The thumb presses this piece to unlock a fan module, with up to 10 N and a stroke of about 4 mm. It is carried by three spring-steel tines, 0.5 mm thick, 3.2 mm wide and at 4.7 mm pitch, that end 7.9 mm in front of the module's face. The outer two have notches 1.35 mm deep in their outer edges, from 3.85 to 5.95 mm in front of the face. It moves through a handle opening 25.2 mm high that reaches 11.3 mm from the face; the handle's thumb-side surface lies 1.4 mm outside the tines' outer face at rest. Nothing may stand more than 5.6 mm outside that face. It goes on by hand, without fasteners, must be V-0, and is needed 100,000 times a year.

It is an injection moulding in V-0 PC-ABS, 8 mm deep and 19 mm high, which leaves 0.7 mm to the handle's bar. With its grip ribs it stands about 3.3 mm out of the handle at rest, so the thumb covers most of the stroke without reaching into the opening.

The pocket holds the middle tine between ribs 0.6 mm apart at the mouth and 0.5 mm at the end, which sets the paddle's angle. The outer tines have 0.6 mm of room to bend inward as they ride over two barbs 0.4 mm high. The barbs then sit in the notches, and their square faces stop the paddle from pulling off.

A slide forms the pocket. Two small windows in the inner face let core pins shape the barbs' square faces, which would otherwise be undercuts.

CAD program (FreeCAD, mm):

```python
"""Paddle. x = 0 is the module's face, y = 0 the tines' outer face, z = 0 the middle of the middle tine.

It is pushed over the tines; the thumb presses the ribbed face."""

import math

import FreeCAD as App
import Part
from FreeCAD import Vector

DRAFT, FINE_DRAFT, INNER_R = 1, 0.6, 0.45
LOOP_L = 11.3
SPRING_T = 0.5
TINE_W = 3.2
TINE_PITCH = 4.7
TINE_TIP = 7.9
FORK_W = 2 * TINE_PITCH + TINE_W
PADDLE_X, PADDLE_L, PADDLE_H, PADDLE_IN, PADDLE_OUT, PADDLE_BEVEL = 2.6, 8, 19, 2.3, 4.3, 3.2
POCKET_IN, POCKET_OUT, POCKET_W, POCKET_RIB, POCKET_PLAY = 1.1, 2.4, 4.3, 1.4, 0.05
BARB_X = 5.8
BARB_L = 1.8
BARB_W = 1.2
BARB_H = 0.4
BARB_WINDOW_Z, BARB_WINDOW_W = 6, 2
GRIP_RIBS, GRIP_PITCH, GRIP_L, GRIP_W, GRIP_H = 3, 1.9, 11.5, 1.2, 0.4

X, Y, Z = Vector(1, 0, 0), Vector(0, 1, 0), Vector(0, 0, 1)


def tapered_box(x, y, h, dx, dy):
    """A box centred on the z axis, rising from z = 0, its sides leaning in by dx and dy."""
    box = Part.makeWedge(
        -x / 2, 0, -y / 2, -y / 2 + dy, -x / 2 + dx,
        x / 2, h, y / 2, y / 2 - dy, x / 2 - dx,
    )
    box.rotate(Vector(), X, 90)
    return box


def rounded_box(x, y, r, h, taper):
    """A tapered box with conical corners of radius r at its foot."""
    lean = h * math.tan(math.radians(taper))
    a, b = x / 2 - r, y / 2 - r
    parts = [tapered_box(2 * a, y, h, 0, lean)]
    for angle, cx, cy in ((0, a, b), (90, -a, b), (180, -a, -b), (270, a, -b)):
        corner = Part.makeCone(r, r - lean, h, Vector(), Z, 90)
        corner.rotate(Vector(), Z, angle)
        corner.translate(Vector(cx, cy, 0))
        parts.append(corner)
    return tapered_box(x, 2 * b, h, lean, 0).multiFuse(parts).removeSplitter()


def prism(points, direction):
    """The closed polygon through the points, extruded."""
    return Part.Face(Part.makePolygon(points + points[:1])).extrude(direction)


def barb_windows():
    """The room in front of the paddle's barbs, open to its inner face."""
    return [
        Part.makeBox(
            TINE_TIP - BARB_X, PADDLE_IN, BARB_WINDOW_W,
            Vector(BARB_X, -PADDLE_IN, s * BARB_WINDOW_Z - BARB_WINDOW_W / 2),
        )
        for s in (-1, 1)
    ]


middle, fork = PADDLE_X + PADDLE_L / 2, FORK_W / 2 + 2 * POCKET_PLAY
paddle = rounded_box(PADDLE_L, PADDLE_H, 1.2, PADDLE_IN + PADDLE_OUT, DRAFT)
paddle.rotate(Vector(), X, -90)
paddle.translate(Vector(middle, -PADDLE_IN, 0))
paddle = paddle.makeFillet(0.6, [e for e in paddle.Edges if e.BoundBox.YMin > PADDLE_OUT - 0.01])

bevels = []
for s in (-1, 1):
    corner = Vector(0, PADDLE_OUT, s * PADDLE_H / 2)
    bevels.append(prism([corner + d * PADDLE_BEVEL for d in (Y, Z, -Y, -Z)], Vector(LOOP_L, 0, 0)))

grip = []
grip_lean = GRIP_H * math.tan(math.radians(20))
straight = GRIP_L - GRIP_W
for i in range(GRIP_RIBS):
    end = Part.makeCone(GRIP_W / 2, GRIP_W / 2 - grip_lean, GRIP_H, Vector(0, straight / 2, 0), Z, 180)
    other_end = end.copy()
    other_end.rotate(Vector(), Z, 180)
    bar = tapered_box(GRIP_W, straight, GRIP_H, grip_lean, 0).multiFuse([end, other_end])
    bar.rotate(Vector(), X, -90)
    bar.translate(Vector(middle + (i - (GRIP_RIBS - 1) / 2) * GRIP_PITCH, PADDLE_OUT, 0))
    grip.append(bar)
paddle = paddle.cut(bevels).multiFuse(grip).removeSplitter()

# Pocket: ribs grip the middle tine, and the outer two have room to ride over the barbs
pocket_l = TINE_TIP - PADDLE_X
growth = 2 * pocket_l * math.tan(math.radians(FINE_DRAFT))
pocket = tapered_box(2 * fork, POCKET_IN + POCKET_PLAY, pocket_l, growth / 2, growth / 2)
pocket.rotate(Vector(), Y, 90)
pocket.translate(Vector(PADDLE_X, (POCKET_PLAY - POCKET_IN) / 2, 0))
# The rooms start inside the pocket, at the tines' inner face
rooms = []
for s in (-1, 1):
    room = rounded_box(POCKET_W, SPRING_T + POCKET_OUT, INNER_R, pocket_l, FINE_DRAFT)
    room.rotate(Vector(), Y, 90)
    room.translate(Vector(PADDLE_X, (POCKET_OUT - SPRING_T) / 2, s * (POCKET_W + POCKET_RIB) / 2))
    rooms.append(room)

# The rib's lower half lies outside the pocket
rib_h = 2 * (POCKET_IN - SPRING_T - POCKET_PLAY)
sections = []
for x, h, w in ((PADDLE_X, rib_h, POCKET_RIB), (TINE_TIP, rib_h + growth, POCKET_RIB + growth)):
    corners = [
        Vector(x, -POCKET_IN + sy * h / 2, sz * w / 2)
        for sy, sz in ((-1, -1), (1, -1), (1, 1), (-1, 1))
    ]
    sections.append(Part.makePolygon(corners + corners[:1]))
rib = Part.makeLoft(sections, True, True)
paddle = paddle.cut(pocket.multiFuse(rooms).removeSplitter().cut(rib))

for s in (-1, 1):
    profile = [(BARB_X - BARB_L, POCKET_PLAY), (BARB_X - 0.3, -BARB_H), (BARB_X, -BARB_H), (BARB_X, POCKET_PLAY)]
    barb = prism([Vector(x, y, s * fork) for x, y in profile], Vector(0, 0, -s * BARB_W))
    paddle = paddle.fuse(barb)

result = paddle.cut(barb_windows()).removeSplitter()
Part.show(result)
```
